- Holds a soft plastic air outlet to the rigid plastic duct of an orchard blower, as part of a clamp round the joint.
- Datum: the duct's axis. Both flanges have a radius of 112 mm, with a flat 104 from the axis and 30 mm corners. The duct's flange is 4.1 to 4.6 mm thick at its screws, the outlet's 2.8 mm of HDPE.
- Both have eight 4.5 mm holes at radius 101, at 30, 66, 114 and 158 degrees either way from the side opposite the flat. M4 x 12 screws enter from the duct's side.
- The outlet's neck is 185 mm across behind its flange. Further on it forks to 378 mm.
- Load: 1.3 kN sideways, 256 mm beyond the joint.
- Crop chemicals and washing.
- 480 a year.

HDPE creeps under screw heads, so the load must be spread along the flange by metal. A closed ring can't be slipped over a fork 378 mm high on a 185 mm neck, so I make halves, two to a joint.

Each is 3 mm 304 stainless, cut by laser, which needs no tool at 480 a year. It follows the flange's outline, flat included. The 189 mm bore clears the neck, and each half stops 1 mm short of the middle, so they never touch before they clamp.

Four holes are tapped M4, which does away with loose nuts behind the flange. The screws reach at least 4.6 mm past the flanges, so they fill the thread. The sideways load tips the outlet about the flange's edge with 333 N m, and the farthest screw takes about 500 N, which four turns of steel thread carry. The halves are coated.

CAD program (FreeCAD, mm):

```python
"""Clamp ring. Two of these halves clamp the outlet's flange to the duct's, with eight screws: 1.3 kN at the mouth pulls 500 N on the worst"""

import math
import FreeCAD as App
import Part
from FreeCAD import Vector

BELL_R = 135
FLANGE_R = 112
RING_T = 3
RING_BORE = 189
FLANGE_FLAT = -104
FLANGE_CORNER_R = 30
FLANGE_SCREW_R = 101
FLANGE_ANGLES = (30, 66, 114, 158)


def polar(r, degrees):
    return Vector(r * math.cos(math.radians(degrees)), r * math.sin(math.radians(degrees)), 0)


def flange_outline():
    """Of the duct's flange, the outlet's and the clamp rings, about the fan's axis."""
    # The corner's arc touches both the flat and the rim
    x = FLANGE_FLAT + FLANGE_CORNER_R
    y = math.sqrt((FLANGE_R - FLANGE_CORNER_R) ** 2 - x ** 2)
    angle = math.degrees(math.atan2(y, x))
    flat_top = Vector(FLANGE_FLAT, y, 0)
    flat_bottom = Vector(FLANGE_FLAT, -y, 0)
    rim_top = polar(FLANGE_R, angle)
    rim_bottom = polar(FLANGE_R, -angle)
    middle = (180 + angle) / 2
    corner_top = Vector(x, y, 0) + polar(FLANGE_CORNER_R, middle)
    corner_bottom = Vector(x, -y, 0) + polar(FLANGE_CORNER_R, -middle)
    return Part.Face(Part.Wire([
        Part.LineSegment(flat_top, flat_bottom).toShape(),
        Part.Arc(flat_bottom, corner_bottom, rim_bottom).toShape(),
        Part.Arc(rim_bottom, Vector(FLANGE_R, 0, 0), rim_top).toShape(),
        Part.Arc(rim_top, corner_top, flat_top).toShape(),
    ]))


ring = flange_outline().extrude(Vector(0, 0, RING_T))
ring = ring.cut(Part.makeCylinder(RING_BORE / 2, RING_T))
ring = ring.cut(Part.makeBox(2 * BELL_R, BELL_R + 1, RING_T, Vector(-BELL_R, -BELL_R, 0)))
for a in FLANGE_ANGLES:
    ring = ring.cut(Part.makeCylinder(4 / 2, RING_T, polar(FLANGE_SCREW_R, a)))

result = ring
Part.show(result)
```
